Until a fibre is connected, the two ports of our transceiver must be kept clean. Design the plug that closes them.

Measure from the transceiver's front face and the ports' common axis height. The ports are square, 6.25 mm apart, 4.75 mm wide at the mouth and 4.70 mm at the bottom, 13.35 mm deep. In the middle of each an optical barrel, Ø2.92 mm with a bevelled end, points forward; it starts 10.55 mm behind the front face. The fibre end is inside the barrel and nothing may touch it.

The plug must stay in during shipping, and come out with two fingers. It may stand 5.5 mm proud of the front face and be up to 14.2 mm wide, since other transceivers sit on either side. We use 100,000 a year, and people will throw most of them away.

A throwaway part that must seal and grip without close tolerances suits one shot of moulded rubber; I choose EPDM.

Two square prongs, 4.45 mm wide, slide freely in the ports. Grip comes from a rounded rib on the left and right of each: across the ribs a prong is 4.9 mm, so the port squeezes it by 0.15 to 0.2 mm. Ribs deform more easily than a full square fit would, which keeps the pull low.

The prongs are 12.3 mm long and pass the barrel's end by 1.75 mm. Each has a Ø2.7 mm hole, 4.8 mm deep, that stretches over the Ø2.92 mm barrel and caps it. The hole runs on 3 mm beyond the barrel's end, so no rubber reaches the fibre.

The grip is a block 13.5 × 7.2 mm, standing 3.5 mm proud, with rounded edges. It spans both square mouths and stays within the width of one transceiver. The sealing is done at the barrels.

The part in FreeCAD (millimetres):

```python
"""Dust plug. x runs from the transceiver's front face into the ports, z up from its underside in the cage; the ports' axes lie at z = 4.55."""

import FreeCAD as App
import Part
from FreeCAD import Vector

EDGE_R = 0.3
PORT_PITCH = 6.25
AXIS_Z = 4.55
GRIP_L, GRIP_W, GRIP_H, GRIP_Z = 3.5, 13.5, 7.2, 4.35
PRONG, PRONG_L, RIB_D, RIB_SPAN, CORE_D, CORE_L = 4.45, 12.3, 1, 4.9, 2.7, 4.8
PORTS = [PORT_PITCH / 2, -PORT_PITCH / 2]  # transmit, receive

X_DIR = Vector(1, 0, 0)

grip = Part.makeBox(
    GRIP_L, GRIP_W, GRIP_H, Vector(-GRIP_L, -GRIP_W / 2, GRIP_Z - GRIP_H / 2)
)
# all edges but those around the face at x = 0
grip = grip.makeFillet(
    EDGE_R, [e for e in grip.Edges if e.BoundBox.XMin < -GRIP_L / 2]
)

# hollow prongs cap the optics' barrels, and their ribs grip the ports
prongs, ribs, cores = [], [], []
for y in PORTS:
    prong = Part.makeBox(
        PRONG_L, PRONG, PRONG, Vector(0, y - PRONG / 2, AXIS_Z - PRONG / 2)
    )
    prongs.append(
        prong.makeFillet(
            0.5, [e for e in prong.Edges if e.BoundBox.XLength > PRONG_L / 2]
        )
    )
    # only the round sides of the ribs stand out of the prong
    for side in (-1, 1):
        rib_y = y + side * (RIB_SPAN - RIB_D) / 2
        ribs.append(
            Part.makeCylinder(RIB_D / 2, PRONG_L, Vector(0, rib_y, AXIS_Z), X_DIR)
        )
    cores.append(
        Part.makeCylinder(
            CORE_D / 2, CORE_L, Vector(PRONG_L - CORE_L, y, AXIS_Z), X_DIR
        )
    )

plug = grip.multiFuse(prongs + ribs).removeSplitter()
tip_edges = [e for e in plug.Edges if e.BoundBox.XMin > PRONG_L - 0.01]
result = plug.makeChamfer(EDGE_R, tip_edges).cut(cores)
Part.show(result)
```
